Where a robot's head nods, a fork turns 45 degrees either way on a 46 mm barrel fixed to the chest, and this collar, which moves with the fork, covers the space between them. From the barrel's axis, with x along it: the fork's bar lies from 38 to 48 mm up and 16 mm before and behind, with M3 threads in its rear face at x 14.5 to either side, 43 mm up; its arms are 28 mm wide and lie from x 28.5 to 35.5, each held to the bar by two M4 button screws from outside, 8 mm before and behind the axis and 42.5 mm up; 50 mm cups lie round the barrel's ends, each with a rib as wide as the arm that rises to 31 mm. Two cables, 3 and 2 mm thick, climb the barrel's rear and pass up through the bar's middle; the chest's rim swings up to 9 mm above the axis, 25 mm before and behind it; 30 are needed a year.

The swinging rim sets the lower edge: the collar starts 10 mm above the axis, and its front is cut back further, up to 13 mm. From there it deepens upward as an oval and ends 0.5 mm below the bar's top, about 79 mm wide and 73 mm deep.

Nearly everything inside belongs to neighbours, so I take a solid body and cut their room out of it: the barrel with 0.8 mm all round, the cups and their ribs with 0.3 mm, the arms, and the bar. With only 0.05 mm before and behind the bar the collar might not go on, because powder-printed PA12 strays by about 0.3 mm. So the bar has 0.45 mm before it and 0.05 mm behind, which makes its pocket 32.5 mm deep; the screws pull the rear wall against the bar. A shape like that is natural for PA12 powder printing and nearly impossible to mould in one piece.

The cables get a channel 24 mm wide and 6 mm high round the barrel's rear, and an arch 44 mm wide opens the back over them. Two M3 screws from behind pass through 11 mm of plastic into the bar. The collar goes on before the fork's arms are bolted, and holes in its sides let a driver reach their screws. These holes and the arms set the collar's top. If it ended 1 mm below the bar's top and were 77 mm wide, only 0.5 mm of plastic would be left above each hole, and the wall outside each arm would thin to 0.3 mm at its front top corner, where printed PA12 wants about 1 mm. Half a millimetre higher and 79 mm wide, it leaves 1 mm above the holes and about 1.2 mm at that corner.

The model, in CadQuery:

```python
"""Neck collar."""

import math
import cadquery as cq

CLEARANCE = {2: 2.2, 2.2: 2.6, 2.5: 2.7, 2.9: 3.4, 3: 3.2, 3.5: 3.9, 4: 4.3, 5: 5.3, 6: 6.4, 8: 8.4}
COUNTERBORE = {2: 4.2, 2.2: 4.8, 2.5: 5, 2.9: 6.2, 3: 6.2, 4: 8, 5: 9.5, 6: 11}
PIN_PLAY = 0.3
FAR = 400  # a cut that runs right through


def sin(degrees):
    return math.sin(math.radians(degrees))


def cos(degrees):
    return math.cos(math.radians(degrees))


def oval(z, half_width, y0, y1, fullness=2.0):
    """A closed level section; fullness 2 is an ellipse, 3 is squarer."""
    turns = [97 + 15 * k for k in range(24)]
    reach = [(abs(cos(a)) ** fullness + abs(sin(a)) ** fullness) ** (-1 / fullness) for a in turns]
    points = [cq.Vector(half_width * r * cos(a), (y0 + y1) / 2 + (y1 - y0) / 2 * r * sin(a), z) for a, r in zip(turns, reach)]
    return cq.Wire.assembleEdges([cq.Edge.makeSpline(points, periodic=True, parameters=list(range(25)))])


def prism(corners, half_length):
    """An outline of corners (y, z), drawn along x to both sides."""
    return cq.Workplane("YZ").polyline(corners).close().extrude(half_length, both=True)


def block(xs, ys, zs):
    size = [b - a for a, b in (xs, ys, zs)]
    return cq.Workplane("XY").box(*size, centered=False).translate((xs[0], ys[0], zs[0]))


# The neck's fork: two cheeks on a bar. The hinge lies along x, the bar toward +z
barrel = 46
gap = 57  # between the arms
cheek_d = 50
arm_width, arm_thickness = 28, 7
screw, screw_z, screw_ys = 4, 42.5, (-8, 8)
bar_z = 38
bar_width = 32

CHEEK_RIB = 6  # how far the rib stands out that ties a small cheek's arm to its end wall, past the thin cup round the barrel
REBATE = 1.5

COLLAR_ROWS = [(10, 40.5, 28), (32, 40, 35), (47.5, 39.5, 36.5)]  # z, half width, half depth; the top leaves 1 mm over the driver's holes and outside the arms
COLLAR_FRONT = [(-16, 0), (-16, 13), (-28, 13), (-29, 18), (-21, 28), (-38, 47.5)]  # y, z: the face that closes it over the barrel
COLLAR_BEVEL, COLLAR_ARCH = [(18, 0), (38, 47.5)], (22, 16, 33)  # at the back; the arch in it: half width, spring, crown
COLLAR_LEAD = (12, 6)  # the cable's way round the barrel: half width, height

window = gap / 2 + 0.2
half, spring, crown = COLLAR_ARCH

back = prism([*COLLAR_BEVEL, (60, 47.5), (60, 0)], FAR)
front = (
    prism([*COLLAR_FRONT, (-60, 47.5), (-60, 0)], FAR)
    .edges(cq.selectors.NearestToPointSelector((0, -29, 18))).fillet(3)
    .edges(cq.selectors.NearestToPointSelector((0, -21, 28))).fillet(6)
)

# The outline of a small cheek's cup, with its rib toward the arm:
# a disc with an arm toward +z, blended so that an end mill reaches all round
reach = cheek_d / 2 + CHEEK_RIB + PIN_PLAY
cup = (
    cq.Workplane("YZ", origin=(gap / 2 - PIN_PLAY, 0, 0))
    .circle(cheek_d / 2 + PIN_PLAY)
    .extrude(FAR)
    .moveTo(0, reach / 2)
    .rect(arm_width + 2 * PIN_PLAY, reach)
    .extrude(FAR)
)
cup = cup.edges("|X").filter(lambda e: 1 < e.Center().z < reach - 1).fillet(5.5)
cup = cup.edges("|X and >Z").fillet(3)

arch = (
    cq.Workplane("XZ", origin=(0, 14, 0))
    .moveTo(-half, spring)
    .spline([(0, crown), (half, spring)], includeCurrent=True)
    .lineTo(half, 0)
    .lineTo(-half, 0)
    .close()
    .extrude(-40)
)
lead = (
    cq.Workplane("YZ")
    .circle(barrel / 2 + COLLAR_LEAD[1])
    .extrude(COLLAR_LEAD[0], both=True)
    .intersect(block((-FAR, FAR), (0, FAR), (0, FAR)))
)

collar = (
    cq.Workplane(obj=cq.Solid.makeLoft([oval(z, a, -b, b, 2.4) for z, a, b in COLLAR_ROWS]))
    .cut(back)
    .cut(front)
    .cut(cq.Workplane("YZ").circle((barrel + 1.6) / 2).extrude(window, both=True))
    .cut(arch)
    .cut(lead)
)

# The bar's pocket has its play in front, since the screws pull its rear wall against the bar
pocket_x = window + arm_thickness
collar = collar.cut(
    block((-pocket_x, pocket_x), (-bar_width / 2 - 0.45, bar_width / 2 + 0.05), (bar_z - 0.2, FAR))
).cut(prism([(-2, 0), (16, 0), (16, 30), (6, 37), (6, 50), (-2, 50)], 5))

# Cups, arms and the driver's holes, on both sides
arm_y = arm_width / 2 + 2.05
arm = block((window - 0.5, pocket_x), (-arm_y, arm_y), (0, FAR))
driver_holes = (
    cq.Workplane("YZ", origin=(gap / 2 + REBATE, 0, 0))
    .pushPoints([(y, screw_z) for y in screw_ys])
    .circle(COUNTERBORE[screw] / 2)
    .extrude(30)
)
for tool in (cup, arm, driver_holes):
    collar = collar.cut(tool).cut(tool.mirror("YZ"))

# Clearance holes through the grip; above it a counterbore takes the head
collar_spots = [(-14.5, 43), (14.5, 43)]
grip, sunk = 11, 20
collar = collar.cut(
    cq.Workplane("XZ", origin=(0, bar_width / 2 - 0.5, 0))
    .pushPoints(collar_spots)
    .circle(CLEARANCE[3] / 2)
    .extrude(-(grip + 1))
).cut(
    cq.Workplane("XZ", origin=(0, bar_width / 2 + grip, 0))
    .pushPoints(collar_spots)
    .circle(COUNTERBORE[3] / 2)
    .extrude(-sunk)
)

result = collar
```
